A steel wrist plate hangs over molten aluminium at 720 °C, with a greased ball screw just above it. It needs protection from radiant heat underneath.

Datum: the wrist's axis (x = 0) and the centre plane (y = 0).

- The plate spans x −198 to 212 and y ±200. It has six M6 threads at x −160, 0 and 160, y ±135, with ceramic spacers 4 thick and 16 across.
- The forearm needs a gap 124 wide from x = 52 to the rear edge.
- A moving pull rod needs openings at x −89 to −51, 92 wide, and x −89 to −6, 34 wide. Its fork needs two slots at x −100 to −51, 18 wide, centred on y ±37.
- Two legs stand below the plate with inner faces at y ±170.
- The protection may run 200 K hotter than the plate.

20 a year.

Radiation is the enemy, so the answer is a bright surface with air behind it. Stainless 304 sheet stays bright longer than plain steel and needs no paint. At 1.5 mm it is stiff enough between six screws, and laser cutting gives the whole outline in one go.

The sheet is 370 × 328. That width passes between the legs with 6 mm on each side. It follows the plate's openings exactly, because any larger hole would let heat through to the screw.

A hot sheet screwed to a cooler plate will buckle if it can't grow. The corner screws are 209 mm from the middle, so at 200 K they want 209 × 17 × 10⁻⁶ × 200 = 0.7 mm. Holes of 7.6 for M6 give 0.8 mm all round. That helps only if the sheet can slide, and a screw pulled tight would pin it to its spacer. So each screw is turned back a quarter turn from tight, which leaves 0.25 mm under its head, and is held in the plate's thread with high-temperature threadlocker. The cut edges are broken by 0.3, as hands reach in here to change it.

The part in CadQuery (millimetres):

```python
"""Heat shield."""

import cadquery as cq


def grid(xs, ys):
    return [(x, y) for x in xs for y in ys]


CLEAR = {3: 3.4, 4: 4.5, 5: 5.5, 6: 6.6, 8: 9, 10: 11, 12: 13.5, 16: 17.5, 20: 22}
SHEET_BREAK = 0.3  # ground on the cut edges that a hand meets, of thin or bent sheet
TABLE_NOTCH = (52, 124)  # room for the forearm
ROD_WAY, CHEEK_WAY = [(-89, -51, 92), (-89, -6, 34)], (-100, -51, 18)  # just what the pull rod and its fork need; the plate is shut under the ball screw
SHIELD_X = (-185, 185)
SHIELD_W = 328
SHIELD_T = 1.5
SHIELD_SCREWS = grid([-160, 0, 160], [-135, 135])


def notched(xs, width, thickness):
    """The blank of the wrist plate or its shield."""
    y, (notch_x, notch_w) = width / 2, TABLE_NOTCH
    notch = [(xs[1], -notch_w / 2), (notch_x, -notch_w / 2), (notch_x, notch_w / 2), (xs[1], notch_w / 2)]
    return (
        cq.Workplane("XY")
        .polyline([(xs[0], -y), (xs[1], -y), *notch, (xs[1], y), (xs[0], y)])
        .close()
        .extrude(thickness)
        .edges("|Z").edges("not (<X or >X)").fillet(10)
        .edges("|Z").edges("<X or >X").fillet(4)
    )


def rod_way(thickness):
    """The window for the pull rod and its fork, with its outer corners rounded."""
    (start, fork_end, fork_w), (_, rod_end, rod_w) = ROD_WAY
    cheek_start, _, cheek_w = CHEEK_WAY
    y, rod_y = fork_w / 2, rod_w / 2
    cheek_y = y - cheek_w
    return (
        cq.Workplane("XY")
        .polyline([
            (cheek_start, cheek_y), (cheek_start, y), (fork_end, y), (fork_end, rod_y),
            (rod_end, rod_y), (rod_end, -rod_y),
            (fork_end, -rod_y), (fork_end, -y), (cheek_start, -y), (cheek_start, -cheek_y),
            (start, -cheek_y), (start, cheek_y),
        ])
        .close()
        .extrude(thickness)
        .edges("|Z").edges("<X or >X or <Y or >Y").fillet(4)
    )


result = (
    notched(SHIELD_X, SHIELD_W, SHIELD_T)
    .cut(rod_way(SHIELD_T))
    .faces("|Z").edges().chamfer(SHEET_BREAK)
    .faces(">Z").workplane(origin=(0, 0, 0))
    .pushPoints(SHIELD_SCREWS)
    .hole(CLEAR[6] + 1)  # room to grow with the heat
)
```
